Background: a silver keychain is pulled from the pocket by a slim bar at the end of its chain. The bar is also the ornament, and often carries an engraved name.

Requirements:

- Grip at least 40 mm long, with a plain flat of at least 25 by 4.5 mm for engraving.
- It hangs on a closed ring of 1.2 mm round wire, 5.2 mm inside, which also holds a chain link's 1.2 mm wire. The ring must swing freely.
- Datum: the point where the ring's wire bears. The far tip may lie up to 50 mm from it.
- Pull of 30 N along the length for ten seconds; the piece is free to swing into line.
- No sharp edges. Silver surface, at least 0.03 mm deep; no nickel. Sweat, rain and rubbing against keys.
- Budget 4 euros, with silver at 1 euro a gram.
- Quantity: 1,500 a year.

I make the grip a flat bar, 46 by 6 by 1.8 mm with round ends, which leaves a flat of 33 by 5.4 mm for the name. Solid sterling would take the whole budget in metal, so it is phosphor bronze, engraved before it is silver plated.

At 1,500 a year a blanking die hardly pays, and the thickness varies, so it is a lost-wax casting. The die parts at half thickness.

The eyelet is in one piece with the bar: 5 mm outside, with a 3 mm hole that leaves the 1.2 mm wire free and a 1 mm wall that can fill. It is 1.4 mm thick; the bar swells from there to 1.8 mm and thins again toward the tip. Edges are rounded 0.3 mm.

The neck, filleted 0.4 mm, measures 2.6 by 1.4 mm and sees about 8 MPa at 30 N. It is weak flatwise: with the eyelet held fast, about 2.5 N across the tip bends it.

The part in FreeCAD (millimetres):

```python
"""Pendant. The eyelet about Z, the bar along +X, z = 0 at half thickness."""

import math

import FreeCAD as App
import Part
from FreeCAD import Vector

BAR_START = 2.3
BAR_L = 46
BAR_W = 6
BAR_T = 1.8
EYE_D = 5
EYE_HOLE = 3
EYE_T = 1.4
NECK_R = 0.4
TAPER_START = 3.2  # the bar swells from the eyelet's thickness to its own, and thins again toward its tip
TAPER_L = 6
PENDANT_EDGE = 0.3  # the underside is plain and shaped like the top
BAR_END = BAR_START + BAR_L

r = BAR_W / 2
left, right = BAR_START + r, BAR_END - r
bar_wire = Part.Wire([
    Part.LineSegment(Vector(left, -r, 0), Vector(right, -r, 0)).toShape(),
    Part.Arc(Vector(right, -r, 0), Vector(BAR_END, 0, 0), Vector(right, r, 0)).toShape(),
    Part.LineSegment(Vector(right, r, 0), Vector(left, r, 0)).toShape(),
    Part.Arc(Vector(left, r, 0), Vector(BAR_START, 0, 0), Vector(left, -r, 0)).toShape(),
])
bar = Part.Face(bar_wire).extrude(Vector(0, 0, BAR_T))
outline = Part.makeCylinder(EYE_D / 2, BAR_T).fuse(bar).removeSplitter()
upright = [edge for edge in outline.Edges if edge.BoundBox.ZLength > BAR_T / 2]
neck = sorted(upright, key=lambda edge: edge.BoundBox.XMin)[:2]
outline = outline.makeFillet(NECK_R, neck)
outline = outline.cut(Part.makeCylinder(EYE_HOLE / 2, BAR_T))

y = -BAR_W
thin = Vector(TAPER_START, y, EYE_T / 2)
thick = Vector(TAPER_START + TAPER_L, y, BAR_T / 2)
swell = Part.BSplineCurve()
swell.interpolate(Points=[thin, thick], InitialTangent=Vector(1, 0, 0), FinalTangent=Vector(1, 0, 0))

# the arc toward the tip leaves the flat top tangentially
tip_start = Vector(BAR_END - TAPER_L, y, BAR_T / 2)
tip_end = Vector(BAR_END + PENDANT_EDGE, y, EYE_T / 2)
run, drop = tip_end.x - tip_start.x, tip_start.z - tip_end.z
tip_r = (run**2 + drop**2) / (2 * drop)
half_angle = math.asin(run / tip_r) / 2
tip_mid = tip_start + Vector(tip_r * math.sin(half_angle), 0, -tip_r * (1 - math.cos(half_angle)))

above_wire = Part.Wire(
    [
        swell.toShape(),
        Part.LineSegment(thick, tip_start).toShape(),
        Part.Arc(tip_start, tip_mid, tip_end).toShape(),
    ]
    + Part.makePolygon([
        tip_end,
        Vector(BAR_END, y, BAR_T),
        Vector(-EYE_D, y, BAR_T),
        Vector(-EYE_D, y, thin.z),
        thin,
    ]).Edges
)
above = Part.Face(above_wire).extrude(Vector(0, 2 * BAR_W, 0))

half = outline.cut(above)
rim = [
    edge for edge in half.Edges
    if edge.BoundBox.ZMin > EYE_T / 4 and edge.BoundBox.XLength > 0.01
]
half = half.makeFillet(PENDANT_EDGE, rim)
pendant = half.fuse(half.mirror(Vector(0, 0, 0), Vector(0, 0, 1))).removeSplitter()

result = pendant
Part.show(result)
```
